This plate rises under a robot's turntable and carries a 600 kg rack. Coordinates in mm from its centre, x forward, y left.

- On top: slewing ring, seated from radius 155 to 188; eight M8 on radius 171, two 6 mm pins on radius 175. It needs a flat seat.
- Below: four welded lugs, 20 thick and 44 wide, at (±140, ±150), each bringing up to 2.8 kN.
- Below: two 40 mm guide posts at (70, 95) and (−70, −95), four M8 each on radius 12, square to the seat.
- Turning drive, 247.5 out, 11° left of forward: 40 pilot, four M5 on a 52 circle.
- Centre: camera 58 square, looking up; its plate takes M4 at (0, ±40).
- M8 sensor at (−231, 0).
- A guard screws on radially, 233 out, at the lugs.
- Fixed screw heads lie 34 below the seat.
- 1,000 a year.

The ring wants a flat seat, and welding four lugs on will warp any plate. So the blank is laser cut from 15 mm S235, welded, and then faced to 12 mm. The holes and the drive's pilot bore are finished after welding too, so that pinion, ring and posts agree.

A disc of 192 mm radius supports the ring. Arms grow from it to the four lugs, to the drive and to the sensor. A lug pushes up 34 mm outside the ring's screws: 2,800 × 34 = 95 N m, which gives at most 71 MPa in an arm 56 mm wide.

The posts' seats are faced 1 mm deep and 44 mm across. Their screws pass 9 mm holes, so each post can find its place in its bearing before it is tightened.

The camera looks through a 62 mm square window. Six 68 mm holes take out about 2 kg. The arms' ends have M4 threads for the guard. Powder coat comes last, with the seats of the ring, posts and drive, the pilot bore, the pin, screw and sensor holes and the threads masked: a coat of about 0.1 mm would spoil their fit.

The part in FreeCAD (millimetres):

```python
"""Lift frame. Its top and the seats of the posts are faced after welding. z = 0 is its underside; the ring's seat is at z = 12."""

import math

import FreeCAD as App
import Part
from FreeCAD import Vector

FRONT, REAR = 1, -1
LEFT, RIGHT = 1, -1
ENDS, SIDES = (FRONT, REAR), (LEFT, RIGHT)
MODULE = 2.5
RACE_TEETH = 176
TURN_TEETH = 22
TURN_BEARING = 11
TURN_HEADING = 230
INNER_SCREW_R = 171
RACE_SCREWS = 8
FRAME_T = 12
FRAME_R = 192
HOME_R = 231
FRAME_WINDOWS, ARM_R, TURN_ARM_R, HOME_ARM_R = (108, 68), 28, 33, 9  # circle and size of the windows; the ends of the arms
CAMERA = 58
CAMERA_PLATE_SCREW = 40
LINK_X = 140
CRANK_Y = 140
LUG_T = 20
POST_AT = (70, 95)
POST_SEAT_D = 44
POST_SEAT = 1
POST_SCREW_R = 12
TURN_FACE = (40, 52, 5, 16)


def polar(radius, angle, about=(0, 0)):
    return about[0] + radius * math.cos(math.radians(angle)), about[1] + radius * math.sin(math.radians(angle))


def circle_of(radius, count, start=0, about=(0, 0)):
    return [polar(radius, start + 360 * k / count, about) for k in range(count)]


def tan(angle):
    return math.tan(math.radians(angle))


def both(points):
    """The points, and their mirror images on the other side."""
    return [(x, side * y) for x, y in points for side in SIDES]


DOWN = Vector(0, 0, -1)
PITCH = {3: 0.5, 4: 0.7, 5: 0.8, 6: 1, 8: 1.25, 10: 1.5}  # ISO 261 coarse
CLEAR = {3: 3.4, 4: 4.5, 5: 5.5, 6: 6.6, 8: 9, 10: 11}  # ISO 273 medium
DOWEL_PRESS = 0.02
DOWEL_SEAT = 9
OVER = 1  # how far the cutting tools stand out of the faces


def through(points, top, d):
    return [Part.makeCylinder(d / 2, top + 2 * OVER, Vector(x, y, -OVER)) for x, y in points]


def drill_size(d, kind):
    return round(d - PITCH[d] + 0.01, 1) if kind == "tap" else round(d - 0.2, 1)


def drill_depth(d, depth, kind):
    """How far the drill's full diameter goes."""
    return depth + (3 * PITCH[d] if kind == "tap" else 0.5)


def blind(points, along, d, depth, kind="tap"):
    core, deep = drill_size(d, kind) / 2, drill_depth(d, depth, kind)
    tools = []
    for p in points:
        bore = Part.makeCylinder(d / 2, depth + OVER, p - along * OVER, along)
        drill = Part.makeCylinder(core, deep - depth, p + along * depth, along)
        tip = Part.makeCone(core, 0, core * tan(31), p + along * deep, along)
        tools.append(bore.multiFuse([drill, tip]))
    return tools


def pad(w, h, r, thickness):
    """A block with rounded corners, centred on Z."""
    block = Part.makeBox(w, h, thickness + 2 * OVER, Vector(-w / 2, -h / 2, -OVER))
    return block.makeFillet(r, [e for e in block.Edges if e.BoundBox.ZLength > thickness])


def tangent_points(a, ra, b, rb):
    """Where the line on the left of a to b touches both circles."""
    angle = math.degrees(math.atan2(b[1] - a[1], b[0] - a[0]) + math.acos((ra - rb) / math.dist(a, b)))
    return polar(ra, angle, a), polar(rb, angle, b)


def lever(a, ra, b, rb, thickness):
    """Two circles and the web between them."""
    heading = math.degrees(math.atan2(b[1] - a[1], b[0] - a[0]))
    left_a, left_b = [Vector(*p, 0) for p in tangent_points(a, ra, b, rb)]
    right_b, right_a = [Vector(*p, 0) for p in tangent_points(b, rb, a, ra)]
    outline = Part.Wire([
        Part.LineSegment(right_a, right_b).toShape(),
        Part.Arc(right_b, Vector(*polar(rb, heading, b), 0), left_b).toShape(),
        Part.LineSegment(left_b, left_a).toShape(),
        Part.Arc(left_a, Vector(*polar(-ra, heading, a), 0), right_a).toShape(),
    ])
    return Part.Face(outline).extrude(Vector(0, 0, thickness))


TURN_AT = polar(MODULE * (RACE_TEETH + TURN_TEETH) / 2, TURN_BEARING)
POSTS = [(end * POST_AT[0], end * POST_AT[1]) for end in ENDS]
LUGS = [(end * LINK_X, side * (CRANK_Y + LUG_T / 2)) for end in ENDS for side in SIDES]
POST_ANGLE = math.degrees(math.atan2(POST_AT[1], POST_AT[0]))
POST_SCREWS = [at for post in POSTS for at in circle_of(POST_SCREW_R, 4, POST_ANGLE + 45, post)]
ARM_REACH = math.hypot(*LUGS[0]) + ARM_R
ARM_ANGLES = [math.degrees(math.atan2(y, x)) for x, y in LUGS]


def at_arm_ends(z, d, depth, kind):
    """Holes that point inward at the ends of the four arms that carry the lugs."""
    tools = []
    for angle in ARM_ANGLES:
        tools += blind([Vector(*polar(ARM_REACH, angle), z)], Vector(*polar(-1, angle), 0), d, depth, kind)
    return tools


INNER_SCREWS = circle_of(INNER_SCREW_R, RACE_SCREWS, 180 / RACE_SCREWS)
INNER_DOWELS = circle_of(INNER_SCREW_R + 4, 2, 90)
TURN_SCREWS = circle_of(TURN_FACE[1] / 2, 4, TURN_HEADING + 45, TURN_AT)
CAMERA_PLATE_SCREWS = both([(0, CAMERA_PLATE_SCREW)])
FRAME_HOLES = [
    *through(INNER_SCREWS, FRAME_T, 8),  # tapped M8
    *blind([Vector(x, y, FRAME_T) for x, y in INNER_DOWELS], DOWN, 6 - DOWEL_PRESS, DOWEL_SEAT, "ream"),
    *at_arm_ends(FRAME_T / 2, 4, 11, "tap"),
    *through(POST_SCREWS, FRAME_T, CLEAR[8]),
    *through(TURN_SCREWS, FRAME_T, CLEAR[TURN_FACE[2]]),
    *through(CAMERA_PLATE_SCREWS, FRAME_T, 4),  # tapped M4
    *through([(-HOME_R, 0)], FRAME_T, 8.2),
]


def frame_arm(end, radius):
    return lever((0.65 * end[0], 0.65 * end[1]), radius + 22, end, radius, FRAME_T)


def frame_plate():
    arms = [*[frame_arm(lug, ARM_R) for lug in LUGS], frame_arm(TURN_AT, TURN_ARM_R), frame_arm((-HOME_R, 0), HOME_ARM_R)]
    plate = Part.makeCylinder(FRAME_R, FRAME_T).multiFuse(arms).removeSplitter()
    windows = [polar(FRAME_WINDOWS[0], POST_ANGLE + 45 * k) for k in range(8) if k % 4]
    return plate.cut([
        pad(CAMERA + 4, CAMERA + 4, 5, FRAME_T),
        *through(windows, FRAME_T, FRAME_WINDOWS[1]),
        *through([TURN_AT], FRAME_T, TURN_FACE[0]),
    ])


frame = frame_plate().cut(FRAME_HOLES)
frame = frame.cut([Part.makeCylinder(POST_SEAT_D / 2, POST_SEAT + OVER, Vector(x, y, -OVER)) for x, y in POSTS])

result = frame
Part.show(result)
```
